Three posts hold a brake's fixed plate off its electromagnet, so 60,000 a year. Between plate and magnet lie a 3.0 mm friction disc and a 3.8 mm armature, and 0.15 mm must remain as the working gap, within 0.05 all told.

An M3 screw runs through each post at radius 22.3 and clamps it with about 2 kN. The posts also guide the armature as it moves and keep it from turning. Each sees about 15 N sideways, either way. The holes in the armature will be reamed to suit your post with 0.1 mm of play; its rim is at radius 26, and some steel must remain outside the hole.

Toward the axis, the disc is 38 across and may float 0.4 mm off centre when released. It must not rub on the posts.

Length is what matters: 3.0 + 3.8 + 0.15 = 6.95 mm. The ends are ground, because any error goes straight into the gap.

The outside is 5.5. The post's inner edge then lies at radius 19.55, against 19.4 for a disc that has floated fully, so 0.15 stays free. The armature's hole becomes 5.6 and keeps 0.9 mm of rim.

A 3.2 bore passes the M3 screw and leaves a ring of 15.7 mm². 2 kN on it is 127 MPa, which cold-worked C10C carries. The 15 N from the armature is small beside that.

A plain short tube at 60,000 a year suits cold forming: a slug is upset, pierced and then ground to length, with little waste. The formed surface is smooth enough for the armature to slide on.

The part in CadQuery (millimetres):

```python
"""Brake spacer."""

import cadquery as cq

FLANGE_L = 12
FRAME_L = 78
BRACKET_L = 4
HOUSING_L = 40
FRAME_AT = FLANGE_L
BRACKET_AT = FRAME_AT + FRAME_L
HOUSING_AT = BRACKET_AT + BRACKET_L
HOUSING_WALL = 4
HOUSING_FLOOR = HOUSING_L - HOUSING_WALL
MAGNET_BODY_L = 23
AIR_GAP = 0.15
ARMATURE_T = 3.8
DISC_T = 3
SPACER_D = 5.5
SPACER_ID = 3.2
MAGNET_BODY_AT = HOUSING_AT + HOUSING_FLOOR - MAGNET_BODY_L
ARMATURE_AT = MAGNET_BODY_AT - AIR_GAP - ARMATURE_T
DISC_AT = ARMATURE_AT - DISC_T
SPACER_L = MAGNET_BODY_AT - DISC_AT
outside = SPACER_D
inside = SPACER_ID
length = SPACER_L

result = (
    cq.Workplane("XY")
    .circle(outside / 2)
    .circle(inside / 2)
    .extrude(length)
)
```
